- Stops a robot's carriage at the end of its track, should the drive run on. One stands at each side of each end, and must come off when the track is lengthened.
- Sizes run from the track's middle (outward) and the frame's underside (up).
- Frame: a steel end plate, 31.75 thick, from 320 to 570 outward and 225 high. It has four holes for M16 at 545 outward, at heights 44.5, 84.5, 140.5 and 180.5; screws come from behind it.
- Shock absorber: its 56 mm head strikes at 605 outward, 268 up.
- The rail's end, from 427 to 473 outward and above 256, stays uncovered.
- Load: 2,295 kg at 1.5 m/s with the drive still pushing 18 kN, shared by two absorbers of 100 mm stroke.
- Indoors; 1,600 a year.

The energy is ½ × 2,295 × 1.5² = 2,580 J, and the drive adds 1,800 J over the stroke. Two absorbers at constant force put 22 kN on each stop.

One flat plate can take that, so it is flame cut from 31.75 mm S235 with no weld. The lower part lies on the frame's end plate, and an ear rises outboard to 300 mm to meet the absorber. Its inner edge slopes away from the rail.

The ear bends about the top screw. The absorber strikes 87.5 mm above it and 60 mm outboard, a lever of 106 mm: 22 kN × 106 mm = 2.3 kNm. Square to that lever, the plate has some 160 mm of width beside the screw's hole, so that is 87 MPa, against a yield of 225 for S235 this thick. About the lower edge, the top screw sees some 17 kN, well within an M16.

The four holes are tapped through the plate, so the screws from behind need no nuts and the stop comes off for the next bay.

The part in FreeCAD (millimetres):

```python
"""End stop."""

import math

import FreeCAD as App
import Part
from FreeCAD import Vector

BRUSHED = 0.3
BEAM = (200, 200, 12.5)
BEAM_Y = 420
BEAM_FLANGE = (250, 25)
SPLICE = 31.75
SHOCK_Y = 605


def outline(*corners):
    """A polygon of corners (x, y, radius), anticlockwise."""
    arcs = []
    for i, (x, y, radius) in enumerate(corners):
        corner = Vector(x, y, 0)
        before = (Vector(*corners[i - 1][:2], 0) - corner).normalize()
        after = (Vector(*corners[(i + 1) % len(corners)][:2], 0) - corner).normalize()
        half = before.getAngle(after) / 2
        setback = radius / math.tan(half)
        start = corner + before * setback
        middle = corner + (before + after).normalize() * (radius / math.sin(half) - radius)
        end = corner + after * setback
        arcs.append((start, middle, end))

    edges = []
    for i, (start, middle, end) in enumerate(arcs):
        edges.append(Part.LineSegment(arcs[i - 1][2], start).toShape())
        edges.append(Part.Arc(start, middle, end).toShape())
    return Part.Face(Part.Wire(edges))


def machined(points, d):
    """What the tools take out."""
    return [Part.makeCylinder(d / 2, SPLICE + 4, Vector(x, y, -2)) for x, y in points]


FLANGE_Y = BEAM_Y + (BEAM_FLANGE[0] - BEAM[0]) / 2
FLANGE_EDGE, BOLT_Y = FLANGE_Y + BEAM_FLANGE[0] / 2, 545
SPLICE_HEIGHT = BEAM_FLANGE[1] + BEAM[1]
SPLICE_BOLTS = [(BOLT_Y, SPLICE_HEIGHT / 2 + z) for z in (-68, -28, 28, 68)]


def end_stop_blank():
    """It is bolted to the frame's end plate, and its ear meets the shock absorber 35 mm past the carriage's working travel"""
    flat = outline(
        (BEAM_Y - 60, 0, 6),
        (FLANGE_EDGE + 10, 0, 6),
        (SHOCK_Y + 45, 200, 20),
        (SHOCK_Y + 45, 300, 10),
        (BOLT_Y - 10, 300, 10),
        (BOLT_Y - 60, SPLICE_HEIGHT, 20),
        (BEAM_Y - 60, SPLICE_HEIGHT, 6),
    )
    return flat.extrude(Vector(0, 0, SPLICE))


plate = end_stop_blank()
plate = plate.makeChamfer(BRUSHED, [e for e in plate.Edges if e.BoundBox.ZLength < 0.01])
plate = plate.cut(machined(SPLICE_BOLTS, 16))

result = plate
Part.show(result)
```
